Four of an underwater robot's five thrusters work in pairs that turn opposite ways, so that their torques cancel. This is the left-handed propeller; four are needed a year.

- Duct: bore 102 mm.
- Shaft: 8 mm, with a 3 mm cross pin, 12 long, that drives the propeller.
- Along the shaft there is 28.9 mm between a thrust washer and the nut's washer, of which 1 mm must remain as end float. The pin's centre then lies 4.9 to 5.9 mm from the thrust washer.
- Duty: 30 N of thrust at 2,000 rpm for 0.28 N m; peak 49 N at 2,580 rpm for 0.47 N m.
- It must work alike in both directions, because the robot hovers by reversing.
- It comes off by hand once the nut is removed.
- Fresh and salt water, with the odd bit of grit.

With four a year and twisted blades, printing beats any mould or five-axis milling. Nylon powder needs no supports, so both faces of a blade come out alike.

Five blades reach 99 mm across, leaving 1.5 mm to the duct. The pitch is 78. Each section is two equal arcs, so it has no preferred direction, and its edges are round and 1.2 thick, which the powder can form. Thickness falls from about 4 mm at the hub to 2 at the tip. At peak each blade carries 9.8 N some 22 mm outside the hub, or 0.22 N m; on a section about 20 by 4 that is roughly 8 MPa, low for PA12.

The hub is 27.9 long, which leaves the 1 mm of float. Its bore of 8.3 slips over the shaft. A slot 3.5 wide and 8.4 deep, open at the end face, drops over the pin and clears it at both ends of the float.

The model, in build123d:

```python
"""Left propeller. z runs along the shaft toward the nut, from the middle of the thruster's clamp; the hub's face on the thrust washer lies at 103.1."""

import math
from build123d import *

SHAFT_R = 4
PIN_D = 3
PIN_L = 12
PROP_PIN_Z = 108
NOSE_Z = (66, 100)
BUSH_FLANGE = 1
END_FLOAT, WASHER_T = 1, 1.6  # at rest the magnetic coupling that drives the shaft holds it in the middle of its float, of which washer, sintered hub, pin holes and swelling take 0.8 at worst
PROP_Z, PROP_R, PROP_PITCH, BLADES = (NOSE_Z[1] + BUSH_FLANGE + END_FLOAT / 2 + WASHER_T, 131), 49.5, 78, 5
BLADE = [(8, 15, 4.5), (20, 27, 3.6), (30, 35, 3), (40, 39, 2.4), (46, 36, 2.1), (51, 24, 2)]  # radius, chord, thickness
BLADE_EDGE_R = 0.6  # both edges of a blade are round, and thick enough for the nylon powder to form them
UP = (Align.CENTER, Align.CENTER, Align.MIN)
DOWN = (Align.CENTER, Align.CENTER, Align.MAX)


def half_section(*corners):
    """The half section (r, z) of a round piece; a third number chamfers that corner, or rounds it if negative."""
    with BuildSketch(Plane.XZ) as sketch:
        Polygon(*[c[:2] for c in corners], align=None)
        for r, z, *size in corners:
            if size:
                corner = sketch.vertices().sort_by_distance((r, z, 0))[0]
                chamfer(corner, size[0]) if size[0] > 0 else fillet(corner, -size[0])
    return sketch.sketch


def blade_section(chord, thickness):
    """Two arcs that run into a round edge at each end, so that the blade works alike both ways."""
    centre = chord / 2 - BLADE_EDGE_R
    slope = 2 * math.atan((thickness / 2 - BLADE_EDGE_R) / centre)
    x, y = centre + BLADE_EDGE_R * math.sin(slope), BLADE_EDGE_R * math.cos(slope)
    with BuildSketch() as sketch:
        with BuildLine():
            for s in (1, -1):
                ThreePointArc((s * x, s * y), (0, s * thickness / 2), (-s * x, s * y))
                ThreePointArc((-s * x, s * y), (-s * chord / 2, 0), (-s * x, -s * y))
        make_face()
    return sketch.sketch


hand = -1

z0, z1 = PROP_Z
with BuildPart() as blade:
    for r, chord, thickness in BLADE:
        with BuildSketch(Plane(origin=(r, 0, (z0 + z1) / 2), x_dir=(0, 1, 0), z_dir=(1, 0, 0))):
            add(blade_section(chord, thickness), rotation=hand * math.degrees(math.atan(PROP_PITCH / (2 * math.pi * r))))
    loft()
    Cylinder(PROP_R, 2 * z1, align=UP, mode=Mode.INTERSECT)
with BuildPart() as screw:
    revolve(half_section((0, z0), (13, z0, 0.5), (13, z1 - 5, -10), (8, z1), (0, z1)))
    with PolarLocations(0, BLADES):
        add(blade.part)
    Hole(SHAFT_R + 0.15)  # the pin drives it; nut and washer seat on the shaft's shoulder, and leave it its end float
    with Locations((0, 0, PROP_PIN_Z + PIN_D / 2 + END_FLOAT + 1)):
        Box(PIN_L + 1, PIN_D + 0.5, PIN_L, align=DOWN, mode=Mode.SUBTRACT)

result = screw.part
```
